A 22 mm ground forearm leaves the front of an underwater claw's arm and turns 100° each way. Design the part that seals this opening and holds the forearm's bearings in. Datum: the front face of the arm's housing, which is anodised aluminium. Its 32 mm bore has a recess 41.2 mm across and 2 mm deep at the mouth, and a 0.6 mm chamfer where it meets the recess's floor. A 6804 bearing starts 7 mm behind the datum; its outer ring's face runs from 27.1 to 32 mm, may alone be touched, and needs 0.1 mm of end play. A 3 mm plate with a 38.4 mm hole is screwed over the front. The bought lip seal, 22 × 30 × 7, needs support at its back against 1.0 MPa of sea water. 12 a year.

The collar is a stepped ring, turned from bar. 316 is chosen because the seal's seat must stay smooth in sea water without a coating. It can still pit in wet crevices, and beside it the housing's aluminium corrodes wherever the anodising is scratched. So flange, spigot and seal seat are coated with waterproof grease when the collar goes in, and the arm is rinsed with fresh water after each dive.

A flange of Ø41 × 2 fills the recess, and the plate clamps it there. From it a spigot of Ø31.96 reaches 6.9 mm behind the datum, which leaves the bearing its 0.1 mm. The spigot is bored to 27 mm, so it meets only the outer ring.

An O-ring of 1.5 mm cord closes the housing's bore. Its groove has a root of 29.6 mm, which squeezes the cord by a fifth.

The lip seal sits in front in a Ø30 seat, 7 deep. Water pushes it back with 1.0 × π/4 × (30² − 22²) = 327 N. A 2 mm land takes this, 0.5 mm clear of the forearm; in shear at Ø27 it sees 327 / (π × 27 × 2) = 1.9 MPa.

The body, Ø38, stands out through the plate and has a shallow waist.

CAD program (CadQuery, mm):

```python
"""Wrist collar. z = 0 is the back of its flange, 2 mm behind the housing's front face; +Z points forward, to the water."""

import cadquery as cq

SMALL_CORD = 1.5
LAND_PLAY = 1
COLLAR_D = 38
COLLAR_LENGTH = 13
COLLAR_FLANGE = (41, 2)
COLLAR_SPIGOT = 4.9
COLLAR_GROOVE = 1.5
FOREARM_D = 22
BEARINGS = {"684": (4, 5.6, 9, 4), "686": (6, 8.2, 13, 5), "6804": (20, 23.8, 32, 7), "6900": (10, 13.8, 22, 6)}  # bore, inner race, outside, width


def sleeve(outer, bore, z0, z1):
    return cq.Workplane("XY", origin=(0, 0, z0)).circle(outer / 2).circle(bore / 2).extrude(z1 - z0)


def groove_size(seat, cord):
    """Root diameter and width of a groove that squeezes an O-ring by a fifth."""
    return seat - 1.6 * cord, round(1.36 * cord, 1)


RING_SEAT = BEARINGS["6804"][2]  # the bearing behind the collar; its outside is also the housing's bore

pilot, (flange_d, flange_t), seal_z = RING_SEAT - 0.04, COLLAR_FLANGE, COLLAR_LENGTH - 7
root, width = groove_size(RING_SEAT, SMALL_CORD)

spigot = cq.Workplane("XY").circle(pilot / 2).extrude(-COLLAR_SPIGOT).faces("<Z").edges().chamfer(0.4)
flange = cq.Workplane("XY").circle(flange_d / 2).extrude(flange_t).faces("<Z").edges().chamfer(0.3)

result = (
    cq.Workplane("XY")
    .circle(COLLAR_D / 2)
    .extrude(COLLAR_LENGTH)
    .union(flange)
    .union(spigot)
    # lip seal 22 x 30 x 7, on a land that backs it
    .faces(">Z")
    .workplane(origin=(0, 0, 0))
    .cboreHole(FOREARM_D + LAND_PLAY, 30, COLLAR_LENGTH - seal_z)
    .faces("<Z")
    .workplane(origin=(0, 0, 0))
    .hole(27, COLLAR_SPIGOT + seal_z - 2)
    .faces(">Z")
    .edges()
    .chamfer(0.5)
    .cut(sleeve(COLLAR_D + 2, COLLAR_D - 3, seal_z, COLLAR_LENGTH - 3))
    .cut(sleeve(RING_SEAT + 2, root, -COLLAR_GROOVE - width, -COLLAR_GROOVE))
)
```
